Needed: the link between a robot's wrist actuator and the clamp that is its hand. The datum is the wrist's axis at the actuator's output face; inward means toward the actuator.

1. The output has a 16 mm recess, 2 mm deep, and four M3 threads on a 26 mm circle.
2. The actuator's case, 40 mm across, reaches 40 mm inward. Behind it a fixed strut ends in the same 40 mm round. The hand swings 35 degrees each way past both.
3. The clamp's flat top, about 38 x 41 mm, lies 29 mm below the axis, its middle 20 mm inward. Two M4 screws come up out of it, 16 mm either side of the middle, and stand 6 mm proud. They pull the clamp together and onto this part.
4. The grip's middle is 66 mm below the axis; 87 N may act there from any side.
5. The part is in full view.

Two go into each robot, 2,000 a year.

The clamp sits under the actuator while the output is at its end, so the part is an angle: a plate on the output and a foot turned inward below the case. I mill it from 7075, because its threads hold the whole hand.

The foot is 6.5 mm thick and tapped through, so all 6 mm of each M4 screw engage. Its top lies 22.5 mm from the axis, which leaves 2.5 mm to the case and strut at every angle of the swing.

The plate is 5 mm thick, 34 mm round at the output and 41 mm wide at the foot. A side force of 87 N makes 4.9 N m at the lower pair of screw holes; with 30 mm of width left there, that is about 40 MPa. A 15.97 mm spigot, 1.5 mm high, centres the plate and leaves the screws only to clamp. Paint covers the outside.

CAD program (build123d, mm):

```python
"""Hand arm. The wrist's axis is Y, the output on +Y, with its face at y = 22; Z is up. The clamp is screwed to its foot."""

import math
from build123d import *

REAR_ANGLES = range(45, 360, 90)
SPIGOT = 2.2
SPIGOT_PLAY = 0.03
MINI_L = 36
MINI_OUT = 4
MINI_CIRCLE = 26
X = Vector(1, 0, 0)
Y = Vector(0, 1, 0)
CLEAR = {2: 2.4, 2.5: 2.9, 3: 3.4, 4: 4.5, 5: 5.5}
CENTRE = [(0, 0)]
ABOVE, BELOW = (Align.CENTER, Align.CENTER, Align.MIN), (Align.CENTER, Align.CENTER, Align.MAX)


def side(origin, out, along=None):
    """A face of a piece: its z points out of the material."""
    return Plane(origin=origin, z_dir=out, x_dir=along or (Y if abs(out.X) > 0.9 else X))


def ring(d, angles):
    return [(d / 2 * math.cos(math.radians(a)), d / 2 * math.sin(math.radians(a))) for a in angles]


def both(spots):
    return [(s * x, y) for x, y in spots for s in (1, -1)]


def holes(plane, spots, d, depth):
    with Locations(plane), Locations(*spots):
        Cylinder(d / 2, depth, align=BELOW, mode=Mode.SUBTRACT)


def posts(plane, spots, d, height):
    with Locations(plane), Locations(*spots):
        Cylinder(d / 2, height, align=ABOVE)


def spigot(plane, d, height=SPIGOT, lead=0.4):
    posts(plane, CENTRE, d, height - lead)
    with Locations(plane.offset(height - lead)):
        Cone(d / 2, d / 2 - lead, lead, align=ABOVE)


def block(x, y, z, mode=Mode.ADD):
    with Locations((sum(x) / 2, sum(y) / 2, sum(z) / 2)):
        Box(abs(x[1] - x[0]), abs(y[1] - y[0]), abs(z[1] - z[0]), mode=mode)


def eye(plane, r, points, amount, mode=Mode.ADD):
    """A round eye about the plane's origin, whose tangents run out to points, given anticlockwise."""
    first, last = (math.atan2(y, x) + way * math.acos(r / math.hypot(x, y)) for (x, y), way in ((points[0], -1), (points[-1], 1)))
    start, end, far = ((r * math.cos(a), r * math.sin(a)) for a in (first, last, last + (first - last) % math.tau / 2))
    with BuildSketch(plane) as outline:
        with BuildLine():
            Polyline(start, *points, end)
            ThreePointArc(end, far, start)
        make_face()
    extrude(outline.sketch, amount, dir=plane.z_dir, mode=mode)


HAND_FACE, HAND_T, HAND_FOOT, HAND_BACK = MINI_L / 2 + MINI_OUT, 5, (-22.5, -29), -23
HAND_FLANGE, HAND_MIDDLE = side((0, HAND_FACE, 0), Y, -X), (HAND_FACE + HAND_T + HAND_BACK) / 2
HAND_SCREWS = both([(16, HAND_MIDDLE)])

with BuildPart() as arm:
    eye(HAND_FLANGE, 17, [(-20.5, HAND_FOOT[0]), (-20.5, HAND_FOOT[1]), (20.5, HAND_FOOT[1]), (20.5, HAND_FOOT[0])], HAND_T)
    block((-20.5, 20.5), (HAND_BACK + 2, HAND_FACE), HAND_FOOT)
    spigot(side((0, HAND_FACE, 0), -Y), 16 - SPIGOT_PLAY, 1.5)
    holes(HAND_FLANGE.offset(HAND_T), ring(MINI_CIRCLE, REAR_ANGLES), CLEAR[3], HAND_T)
    holes(Plane.XY.offset(HAND_FOOT[0]), HAND_SCREWS, 4, HAND_FOOT[0] - HAND_FOOT[1])

result = arm.part
```
